On the deck of a laboratory robot, this part holds the stop button and the sockets of two sensor leads where a hand can reach them from above. The button has an M16 neck, a 30 mm head and 26 mm of depth below the surface, and must take a 150 N blow from a palm; each socket has an M8 neck 14 mm deep, and a plug enters it from below with a 10 mm grip and a lead that then has to bend away. The deck offers two M3 threads 86 mm apart, and ten pieces a year are required.

The button and the sockets reach well below the surface, so the part is a bridge. At 38 mm high it leaves 14 mm under the plugs for their leads to turn, and 12 mm under the button.

The blow decides the thickness. The button sits 8 mm off the middle of a 68 mm span, which gives about 2,400 N mm. Beside its 16.3 mm hole, 19.7 mm of the 36 mm width remain. At 6 mm thick the stress is about 20 MPa, under half of what PETG stands along its layers.

The bridge is therefore printed solid and on its side, so that the bending never pulls layers apart. Its profile also needs no support that way.

The sockets sit at the other end, 28 mm from the button's line and 16 mm apart, clear of its head. Corners are rounded 3 mm where the walls meet the top and the feet. The feet are 5 mm thick and reach outward, so their screws are driven from above.

The part in build123d (millimetres):

```python
"""Panel. A bridge that carries the stop button and the sockets of the two probes."""

from build123d import *

HOLE_GROUP = [(75.5, 15), (66.5, 15), (69, 29), (55.5, 23), (63, 43)]  # holes in the deck, from its middle; the panel uses the last, 43 to either side
SCREW_HOLE = 3.4
COUNTERBORE_D = 6.2
PANEL_WIDTH, PANEL_SPAN, PANEL_HEIGHT, PANEL_WALL, PANEL_FOOT = 36, 74, 38, 6, 5
BUTTON_THREAD = 16
BUTTON_Y = 8
SOCKET_THREAD = 8
SOCKET_Y = -20
SOCKETS_APART = 16
PANEL_PLAY = 0.3


def both_sides(points, across="x"):
    return [(s * x, y) if across == "x" else (x, s * y) for x, y in points for s in (-1, 1)]


PANEL_HOLES = both_sides([(0, HOLE_GROUP[4][1])], "y")
PANEL_SOCKETS = both_sides([(SOCKETS_APART / 2, SOCKET_Y)])

with BuildPart() as panel:
    with BuildSketch(Plane.YZ) as side:
        Rectangle(PANEL_SPAN, PANEL_HEIGHT, align=(Align.CENTER, Align.MIN))
        Rectangle(2 * (PANEL_HOLES[1][1] + COUNTERBORE_D), PANEL_FOOT, align=(Align.CENTER, Align.MIN))
        Rectangle(PANEL_SPAN - 2 * PANEL_WALL, PANEL_HEIGHT - PANEL_WALL, align=(Align.CENTER, Align.MIN), mode=Mode.SUBTRACT)
        fillet(side.vertices().filter_by_position(Axis.Y, 1, PANEL_HEIGHT), PANEL_WALL / 2)
    extrude(amount=PANEL_WIDTH / 2, both=True)
    with Locations(*PANEL_HOLES):
        Hole(SCREW_HOLE / 2)
    with Locations((0, BUTTON_Y)):
        Hole((BUTTON_THREAD + PANEL_PLAY) / 2)
    with Locations(*PANEL_SOCKETS):
        Hole((SOCKET_THREAD + PANEL_PLAY) / 2)

result = panel.part
```
